Design the cover that closes the rod end of a 10 bar air cylinder and guides its 12 mm rod; 3,000 are needed a year. All depths count from the barrel's end face. The barrel offers a 33 mm seat to 13.5 mm deep, with a 30° cone narrowing from 33.7 mm at 1.2 mm to stop the cover. A tapped air port spans 3.6 to 13.4 mm and must feed the chamber. A 1.5 mm square wire, centred at 7.5 mm and 33 mm in mean diameter, locks the cover: its hooked end enters through the port, and turning the cover draws it in. Bought parts are a 12 x 14 x 8 bush, a rod seal with wiper (18.1 mm groove 4.2 mm wide, 15.5 mm step) and a 31 x 1.2 O-ring. The piston's buffer, 16.5 to 20.8 mm across, strikes at 13.5 mm with 3.5 kN.

Bush, seal and pilot must share one axis, so I turn this from 6061-T6 bar and cut all three in one chucking. The pilot is 32.96 mm and ends at 10.5 mm, which leaves the last 2.9 mm of the port open. Beyond it a 26 mm nose reaches 13.5 mm; air flows round it through a 3.5 mm gap, and its flat end takes the buffer.

The O-ring groove lies at 1.8 to 3.3 mm, outboard of the port, so the ring never crosses the hole. Its 31.08 mm root squeezes the cord by 20 %. The wire's groove is 31.5 mm at the root and 1.6 mm wide, with a 3 mm radial hole for the hook. Two 3 mm holes at 25 mm pitch in the outer face take a pin spanner. The bush rests on a shoulder at 6.5 mm and stands 1 mm out, inside the buffer's bore.

CAD program (FreeCAD, mm):

```python
"""Front cover. Holds the rod seal and the bush"""

from math import radians, tan
import FreeCAD as App
import Part
from FreeCAD import Vector

STROKE = 80
CHAMFER = 0.3
LEAD_ANGLE = 30  # lead-ins that a seal passes
BARREL_LENGTH = 44.5 + STROKE
MOUTH_D = 35.6
MOUTH_DEPTH = 1.2
SEAT_LEAD_D = 33.7  # the cone that leads the O-ring in and stops the cover's rim
SEAT_D = 33  # wider than the piston's free lips
RING_WIRE = 1.5
RING_AT = 7.5
RING_PLAY = 0.1
HOOK_HOLE_D = 3
HOOK_HOLE_DEPTH = 4.5
PIN_HOLE_D = 3  # two for the pin spanner that turns the cover
PIN_HOLE_DEPTH = 3
PIN_HOLE_PITCH = 25
ORING_SQUEEZE = 0.2
COVER_ORING_CORD = 1.2
COVER_ORING_GROOVE_WIDTH = 1.5
COVER_FACE_AT = 0.3
COVER_FACE_D = 29.5
COVER_RIM_D = 33.4
COVER_D = SEAT_D - 0.04  # the pilot
COVER_ORING_AT = 1.8  # outboard of the port, so that it passes neither port nor groove
COVER_LENGTH = 10.5  # the port opens past the pilot's end
COVER_LEAD = 0.5
NOSE_D = 26  # air flows round the front cover's nose, whose flat end leaves the buffer room to bulge inward
ROD_HOLE = 12.4
WIPER_STEP_D = 15.5
ROD_SEAL_AT = 1.5
ROD_SEAL_GROOVE_D = 18.1
ROD_SEAL_GROOVE_WIDTH = 4.2
BUSH_D = 14
BUSH_AT = 6.5  # its shoulder in the front cover
HALF_LENGTH = 16
CAP_LENGTH = 6.9
MAGNET_POCKET_DEPTH = 5.4
BUFFER_PROUD = 1.5
LEAD_SLOPE = tan(radians(LEAD_ANGLE))
SEAT_AT = MOUTH_DEPTH + (SEAT_LEAD_D - SEAT_D) / 2 / LEAD_SLOPE
RING_GROOVE_WIDTH = RING_WIRE + RING_PLAY
RING_GROOVE_AT = RING_AT - RING_GROOVE_WIDTH / 2
COVER_RING_ROOT = SEAT_D - RING_WIRE
COVER_RIM_AT = SEAT_AT - (COVER_RIM_D - SEAT_D) / 2 / LEAD_SLOPE
COVER_PILOT_AT = SEAT_AT + (SEAT_D - COVER_D) / 2 / LEAD_SLOPE
COVER_ORING_ROOT = SEAT_D - 2 * COVER_ORING_CORD * (1 - ORING_SQUEEZE)
POCKET_FLOOR = HALF_LENGTH - MAGNET_POCKET_DEPTH
CAP_AT = BARREL_LENGTH - COVER_LENGTH - BUFFER_PROUD
PISTON_AT = CAP_AT - CAP_LENGTH - POCKET_FLOOR
FRONT_NOSE_AT = PISTON_AT - BUFFER_PROUD - STROKE


def turned(points):
    """Revolves the outline of (diameter, z) points about Z."""
    outline = [Vector(d / 2, 0, z) for d, z in points]
    face = Part.Face(Part.makePolygon(outline + outline[:1]))
    return face.revolve(Vector(0, 0, 0), Vector(0, 0, 1), 360)


def groove(part, inner_d, outer_d, at, width):
    """Cuts a square groove about Z."""
    return part.cut(turned([(inner_d, at), (outer_d, at), (outer_d, at + width), (inner_d, at + width)]))


def rim(part, d, z):
    """The circular edges of that diameter at that height."""
    circles = [e for e in part.Edges if isinstance(e.Curve, Part.Circle)]
    return [e for e in circles if abs(2 * e.Curve.Radius - d) < 1e-3 and abs(e.Curve.Center.z - z) < 1e-3]


def cover_blank(pin_holes_at):
    """The cover's body, before its nose and centre bores. z = 0 is the barrel's end face, z runs inward, and the wire's hook goes in on +X."""
    cover = turned([(0, COVER_FACE_AT), (COVER_FACE_D, COVER_FACE_AT), (COVER_RIM_D, MOUTH_DEPTH), (COVER_RIM_D, COVER_RIM_AT),
                    (COVER_D, COVER_PILOT_AT), (COVER_D, COVER_LENGTH), (0, COVER_LENGTH)])
    cover = cover.makeChamfer(COVER_LEAD, rim(cover, COVER_D, COVER_LENGTH))
    cover = groove(cover, COVER_ORING_ROOT, MOUTH_D, COVER_ORING_AT, COVER_ORING_GROOVE_WIDTH)
    cover = groove(cover, COVER_RING_ROOT, MOUTH_D, RING_GROOVE_AT, RING_GROOVE_WIDTH)
    hook_hole = Part.makeCylinder(HOOK_HOLE_D / 2, 2 * HOOK_HOLE_DEPTH,
                                  Vector(COVER_D / 2 - HOOK_HOLE_DEPTH, 0, RING_AT), Vector(1, 0, 0))
    cover = cover.cut(hook_hole)
    for y in (-PIN_HOLE_PITCH / 2, PIN_HOLE_PITCH / 2):
        cover = cover.cut(Part.makeCylinder(PIN_HOLE_D / 2, PIN_HOLE_DEPTH, Vector(0, y, pin_holes_at)))
    return cover


blank = cover_blank(COVER_FACE_AT)
nose = Part.makeCylinder(NOSE_D / 2, FRONT_NOSE_AT - COVER_LENGTH, Vector(0, 0, COVER_LENGTH))
cover = blank.fuse(nose).removeSplitter()
cover = cover.cut(Part.makeCylinder(ROD_HOLE / 2, FRONT_NOSE_AT))
cover = cover.cut(Part.makeCylinder(BUSH_D / 2, FRONT_NOSE_AT - BUSH_AT, Vector(0, 0, BUSH_AT)))
cover = cover.cut(Part.makeCylinder(WIPER_STEP_D / 2, ROD_SEAL_AT))
cover = groove(cover, 0, ROD_SEAL_GROOVE_D, ROD_SEAL_AT, ROD_SEAL_GROOVE_WIDTH).removeSplitter()
cover = cover.makeChamfer(CHAMFER, rim(cover, BUSH_D, FRONT_NOSE_AT) + rim(cover, WIPER_STEP_D, COVER_FACE_AT) + rim(cover, NOSE_D, FRONT_NOSE_AT))

result = cover
Part.show(result)
```
